Between the arm's last joint and its tool plate sits a housing for electronics. Take z from the joint's mouth.

Joint side: a ring 64.96 mm outside and 53 mm inside ends at z = 10. It has eight radial M3 threads at z = 4.9 from 22.5°, and two 3 mm dowels standing 4 mm out on a 59 mm circle at 45° and 270°. A rubber band 1.5 mm thick brings this end to 76 mm, up to z = 9.

Tool side: a 70 mm plate seats at z = 52 with a pilot of 55.96 × 2 mm and four M3 screws on a 62 mm circle from 22.5°.

Inside goes a 51 mm circuit board on three M2.5 screws on a 44 mm circle at 0°, 120° and 240°, with soldered pins below. Wires reach it from the joint. An M8x1 socket faces 90° at z = 37.

Outside, an LED strip 5 × 2 × 200 mm lies under an opal ring of 70.2 mm bore, from z = 9 to 20.

The joint peaks at 36 N·m. Mass here loads every other joint. Yearly need: 200.

I turn this from 6061-T6 and mill what lightens it or clears the board.

The neck is 73 mm outside and 65 mm inside. Its shoulder at z = 10 meets the joint's ring, and at 36 N·m each dowel carries 36 000 / 59 = 610 N. The board sits on the other face of the same ledge, at z = 13.5. Three arcs are milled through the ledge, leaving a lug under each board screw and room for the soldered pins.

The strip lies in a groove 6 mm wide and 2.5 mm deep, so its 2 mm stay below the 70 mm surface and the opal ring slides over. At 65 mm diameter the groove is 204 mm round, which the 200 mm strip almost fills. A 3 mm hole leads its wires in.

Beyond the board the bore is 56 mm, leaving 7 mm of wall for the plate's threads. Four milled bays thin the rest to 2.5 mm but stop short of the screws and the M8 socket.

The part in CadQuery (millimetres):

```python
"""Flange body. Houses the tool board; the light strip lies in its groove, under the light ring."""

import math
import cadquery as cq

LEAD_IN = 0.4  # usual chamfer on turned edges and bore mouths
PITCH = {2.5: 0.45, 3: 0.5, 8: 1}  # M8 is the socket's fine thread
CLEARANCE = {3: 3.4}
FLAT_HEAD = 2.24  # ISO 10642, in diameters
SUNK = 0.2  # flat heads lie this far under their band
DOWEL_PLAY = 0.02
BAND_THICK = 1.5
NECK_GAP = 0.5  # between a neck and the mouth that it turns on
NECK_DOWELS = (45, 270)
SCREWS = 8  # round an output flange's rim
PILLAR_CIRCLE = 44

# The small size of joint
JOINT_D = 76
BAND = 9
SPIGOT = 65  # output flange in the next link's neck
RIM_BORE = 53
NECK_SCREW, NECK_SCREW_AT = 3, 5
NECK_DOWEL_D, NECK_DOWEL_LONG = 3, 8
NECK = JOINT_D - 2 * BAND_THICK
RIM_TOP = BAND + 1

FLANGE_D = 70
LENS_END = 20
STRIP_SEAT = 65
STRIP_GROOVE = 6
STRIP_AT = 15.5
STRIP_LEAD_ANGLE, STRIP_LEAD_AT, STRIP_LEAD_HOLE = 200, 16.5, 3
TOOL_LEDGE, TOOL_LEDGE_BORE, TOOL_BOARD_BORE, FLANGE_BORE = 13.5, 38, 54, 56
RELIEF_CIRCLE, RELIEF_WIDE, RELIEF_ARC = 41, 12, 68  # leaves three lugs under the tool board
FLANGE_END = 52
PLATE_SCREW_CIRCLE = 62
BAY_CIRCLE, BAY_FLOOR, BAYS = 53, 22, ((39.5, 23), (129.5, 56), (219.5, 56), (309.5, 56))  # start and arc; they thin the wall between screws and socket
OUTLET_AT, OUTLET_FACE, OUTLET_SPOT, OUTLET_THREAD, OUTLET_LONG = 37, 34, 16, 8, 8  # M8 socket on the far side


def polar(radius, angle):
    return radius * math.cos(math.radians(angle)), radius * math.sin(math.radians(angle))


def on_circle(d, z, angles, up=1):
    """Places on a bolt circle, looking along +z, or along -z if up is -1."""
    return [cq.Location(cq.Plane(origin=(*polar(d / 2, a), z), normal=(0, 0, up))) for a in angles]


def around(d, z, angles):
    """Places round a cylinder, looking outward."""
    return [cq.Location(cq.Plane(origin=(*polar(d / 2, a), z), normal=(*polar(1, a), 0))) for a in angles]


def cut_holes(body, places, d, depth, drill=None, beyond=0, flat=False, sink=0):
    """Cuts like holes. Each place is a mouth, with its z out of the metal; depth is that of the full diameter or thread.
    A smaller drill goes beyond that depth."""
    r, core = d / 2, (drill or d) / 2
    mouth = [(sink / 2 + 0.1, 0.1), (r, r - sink / 2)] if sink else [(r, 0.1)]
    pilot = [(core, -depth), (core, -depth - beyond)] if core < r else []
    point = 0 if flat else 0.6 * core
    corners = [(0, 0.1), *mouth, (r, -depth), *pilot, (0, -depth - beyond - point)]
    tool = cq.Workplane("XZ").polyline(corners).close().revolve(360, (0, 0), (0, 1)).val()
    for place in places:
        body = body.cut(cq.Workplane(obj=tool.moved(place)))
    return body


def cut_threads(body, places, d, depth):
    return cut_holes(body, places, d, depth, drill=d - PITCH[d], beyond=2 * PITCH[d])


def milled_sector(d, start, angle, bottom, top):
    """What a cutter clears that runs out from the axis, along an arc of this diameter, and back."""
    return (
        cq.Workplane("XY", origin=(0, 0, bottom))
        .lineTo(*polar(d / 2, start))
        .threePointArc(polar(d / 2, start + angle / 2), polar(d / 2, start + angle))
        .close()
        .offset2D(RELIEF_WIDE / 2)
        .extrude(top - bottom)
    )


# Turned body, from (radius, z) corners, its outer edges chamfered
c = LEAD_IN
profile = [
    (NECK / 2 - c, NECK_GAP), (NECK / 2, NECK_GAP + c),
    (NECK / 2, BAND - c), (NECK / 2 - c, BAND),
    (FLANGE_D / 2, BAND),
    (FLANGE_D / 2, FLANGE_END - c), (FLANGE_D / 2 - c, FLANGE_END),
    (FLANGE_BORE / 2 + c, FLANGE_END), (FLANGE_BORE / 2, FLANGE_END - c),
    (FLANGE_BORE / 2, LENS_END),
    (TOOL_BOARD_BORE / 2 + c, LENS_END), (TOOL_BOARD_BORE / 2, LENS_END - c),
    (TOOL_BOARD_BORE / 2, TOOL_LEDGE),
    (TOOL_LEDGE_BORE / 2 + c, TOOL_LEDGE), (TOOL_LEDGE_BORE / 2, TOOL_LEDGE - c),
    (TOOL_LEDGE_BORE / 2, RIM_TOP + c), (TOOL_LEDGE_BORE / 2 + c, RIM_TOP),
    (SPIGOT / 2, RIM_TOP),
    (SPIGOT / 2, NECK_GAP + c), (SPIGOT / 2 + c, NECK_GAP),
]
part = cq.Workplane("XZ").polyline(profile).close().revolve(360, (0, 0), (0, 1))

# Light strip's groove
part = part.cut(
    cq.Workplane("XY", origin=(0, 0, STRIP_AT))
    .circle(JOINT_D / 2)
    .circle(STRIP_SEAT / 2)
    .extrude(STRIP_GROOVE / 2, both=True)
)

# Reliefs in the tool board's ledge, and bays in the wall above
for middle in (60, 180, 300):
    part = part.cut(milled_sector(RELIEF_CIRCLE, middle - RELIEF_ARC / 2, RELIEF_ARC, RIM_TOP, TOOL_LEDGE))
for start, arc in BAYS:
    part = part.cut(milled_sector(BAY_CIRCLE, start, arc, BAY_FLOOR, FLANGE_END))

# Tool plate screws
part = cut_threads(part, on_circle(PLATE_SCREW_CIRCLE, FLANGE_END, (22.5, 112.5, 202.5, 292.5)), 3, 7.5)

# Board screws
part = cut_threads(part, on_circle(PILLAR_CIRCLE, TOOL_LEDGE, (0, 120, 240)), 2.5, 4.5)

# Socket and its seat
part = cut_holes(part, around(2 * (OUTLET_FACE + 1), OUTLET_AT, [90]), OUTLET_SPOT, 1, flat=True)
part = cut_threads(part, around(2 * OUTLET_FACE, OUTLET_AT, [90]), OUTLET_THREAD, OUTLET_LONG + 1)

# Strip's leads
part = cut_holes(part, around(STRIP_SEAT, STRIP_LEAD_AT, [STRIP_LEAD_ANGLE]), STRIP_LEAD_HOLE, 7)

# Neck screws
neck_angles = [(k + 0.5) * 360 / SCREWS for k in range(SCREWS)]
part = cut_holes(part, around(NECK, NECK_SCREW_AT, neck_angles), CLEARANCE[NECK_SCREW], 6,
                 sink=FLAT_HEAD * NECK_SCREW + 2 * SUNK)

# Neck dowels: the reamed holes take half of a dowel
dowel_hole = NECK_DOWEL_D + DOWEL_PLAY
part = cut_holes(part, on_circle((SPIGOT + RIM_BORE) / 2, RIM_TOP, NECK_DOWELS, up=-1), dowel_hole,
                 NECK_DOWEL_LONG / 2 + 0.5, drill=dowel_hole - 0.2, beyond=0.1)

result = part
```
